A bench CNC router's gantry rolls 410 mm front to back on two parallel rails, 160 of them a year. With the rail's underside as zero, plastic wheels 24 mm across and 10.2 mm wide, bevelled at 45°, run above and below it with their axles at +70 and −10 mm. The rail rests on a cross member at each end only and fills the 650 mm between two end plates, whose M5 screws stand at 10, 30 and 50 mm. End stops must clamp anywhere along its outer side and top, by nuts with a 5.8 mm neck and 10 mm shoulders. Expect 120 N downwards at mid span, 25 N sideways and wood dust.

The rail has to be beam, wheel track and clamping slot at once, which V-slot profile does without machining along its length. I take a 20 × 60 mm section in 6063-T6 and stand it on edge, so that the 60 mm depth carries the weight between the end supports. Its faces then lie 10 mm from both wheel axles, where the bevels seat in the 9.2 mm mouths of the grooves and hold the gantry sideways too.

The slots have a 6.2 mm neck and 11 mm of room inside, so the stops' nuts slide to any place. The three cores lie 20 mm apart, in line with the end plates' screws. They are 4.2 mm across, ready for M5, and I tap each 15 mm deep at both ends. The saw cuts to 650 mm; nothing else is needed.

The part in CadQuery (millimetres):

```python
"""Side rail. It lies along z; x points up, and the underside is at x = -30."""

import math
import cadquery as cq

CELL = 20
RAIL_CORNER = 1.5
V_MOUTH, SLOT_NECK, SLOT_LIP = 9.2, 6.2, 1.8
SLOT_ROOM, SLOT_DEPTH, SLOT_FLOOR = 11, 6.1, 5.7
RAIL_WEB, RAIL_CORE = 1.5, 4.2  # the cores take M5
END_THREAD = 15
M5 = 5
FRAME_L = 650


def cores(cells):
    return [(CELL * (k - (cells - 1) / 2), 0) for k in range(cells)]


def rail_section(cells):
    """V-slot section, 20 by cells x 20."""
    face, flank = CELL / 2, (V_MOUTH - SLOT_NECK) / 2
    knee = SLOT_DEPTH - (SLOT_ROOM - SLOT_FLOOR) / 2
    half = [(V_MOUTH / 2 + 1, face + 1), (SLOT_NECK / 2, face - flank), (SLOT_NECK / 2, face - SLOT_LIP), (SLOT_ROOM / 2, face - SLOT_LIP),
            (SLOT_ROOM / 2, face - knee), (SLOT_FLOOR / 2, face - SLOT_DEPTH)]
    slot = half + [(-x, y) for x, y in reversed(half)]
    neck = face - SLOT_ROOM / 2 - SLOT_LIP
    side = [(neck, face - SLOT_LIP), (neck, face - neck - RAIL_WEB / math.sqrt(2)), (SLOT_DEPTH, SLOT_FLOOR / 2)]
    side += [(x, -y) for x, y in reversed(side)]
    hollow = side + [(-x, y) for x, y in reversed(side)]
    centres = cores(cells)
    turns = [(c, turn) for c in centres for turn in (0, 180)] + [(centres[0], 90), (centres[-1], -90)]
    return (
        cq.Sketch()
        .rect(cells * CELL, CELL)
        .vertices()
        .fillet(RAIL_CORNER)
        .reset()
        .push([cq.Location((x, y, 0), (0, 0, 1), turn) for (x, y), turn in turns])
        .polygon(slot[::-1] + slot[-1:], mode="s")
        .reset()
        .push(cores(cells - 1))
        .polygon(hollow[::-1] + hollow[-1:], mode="s")
        .reset()
        .push(centres)
        .circle(RAIL_CORE / 2, mode="s")
        .reset()
    )


def rail(cells, length, tapped):
    """A length of profile along z, about its middle, with the tapped cores at both ends."""
    return (
        cq.Workplane("XY", origin=(0, 0, -length / 2))
        .placeSketch(rail_section(cells))
        .extrude(length)
        .faces(">Z")
        .workplane(origin=(0, 0, 0))
        .pushPoints(tapped)
        .hole(M5, END_THREAD)
        .faces("<Z")
        .workplane(origin=(0, 0, 0))
        .pushPoints(tapped)
        .hole(M5, END_THREAD)
    )


result = rail(3, FRAME_L, cores(3))
```
